Flat webbing, 50 mm wide and 2 to 3 mm thick, is the track for a pulley with a rider hanging below it. Please design the roller that runs on top of that webbing and keeps itself centred on it.

It turns on four sealed bearings, 24 mm outside and 6 mm wide, two at each end. Measured from the roller's middle, each pair fills 15.75 to 27.75 mm. The roller must locate the outer rings, which turn with it, and touch nothing else on the bearings: the seals sit inside them and reach in to 16.2 mm diameter. A fixed 15 mm tube runs between the pairs.

Fixed side plates stand with their inner faces 28.7 mm from the middle. The roller can shift 0.15 mm either way, and webbing must not wedge beside it. The load is 4 kN in work and 20 kN once, spread across the webbing. It lives outdoors, and weight matters. Quantity: 10,000 a year.

A straight barrel with a flange at each end does the steering. The tread is 52.5 mm wide, which gives the webbing 2.5 mm of play, and the 36 mm flanges stand 4 mm above the 28 mm barrel, more than the webbing's thickness. The flanges are 1.5 mm thick, so the roller ends flush with the bearings at 27.75 mm. That leaves 0.95 mm to each plate, or 1.1 mm when shifted: too little for 2 mm webbing to enter.

The bearing seats are 23.985 mm, held to N7, because a loose outer ring would creep as it turns under load. Lead-ins of 0.4 mm start the press. Between the seats the bore is 22 mm, which leaves a 1 mm shoulder for the outer rings and clears the tube. The wall over the bearings is 2 mm.

It is turned from 6061-T6 bar, light and simple to machine, and clear anodised with the seats masked. The flange rims are rounded by 0.5 mm to spare the webbing. A 0.2 mm step runs beside each flange.

CAD program (CadQuery, mm):

```python
"""Roller."""

import cadquery as cq

TREAD = 52.5  # takes 50 mm slackline webbing
BARREL_D, ROOT_D, ROOT_W = 28, 28.4, 2
FLANGE_D, FLANGE_T, FLANGE_R = 36, 1.5, 0.5
ROLLER_BORE = 22  # leaves the shoulder that a 6901 asks for
ROLLER_END = TREAD / 2 + FLANGE_T
BEARING_D = 24
BEARING_W = 6
ROWS = 2
SEAT_D, SEAT_LEAD = BEARING_D - 0.015, 0.4  # N7 seat for the 6901, whose outer ring turns
SEAT_DEPTH = ROWS * BEARING_W  # the outer rings are pressed home on the shoulders
BEARING_AT = ROLLER_END - SEAT_DEPTH

half = [(BARREL_D / 2, TREAD / 2 - ROOT_W), (ROOT_D / 2, TREAD / 2 - ROOT_W), (ROOT_D / 2, TREAD / 2),
        (FLANGE_D / 2, TREAD / 2), (FLANGE_D / 2, ROLLER_END), (SEAT_D / 2 + SEAT_LEAD, ROLLER_END),
        (SEAT_D / 2, ROLLER_END - SEAT_LEAD), (SEAT_D / 2, BEARING_AT), (ROLLER_BORE / 2, BEARING_AT)]
roller = (
    cq.Workplane("XZ")
    .polyline(half + [(r, -z) for r, z in half[::-1]])
    .close()
    .revolve(360, (0, 0, 0), (0, 1, 0))
    .edges(cq.selectors.RadiusNthSelector(-1))
    .fillet(FLANGE_R)
)

result = roller
```
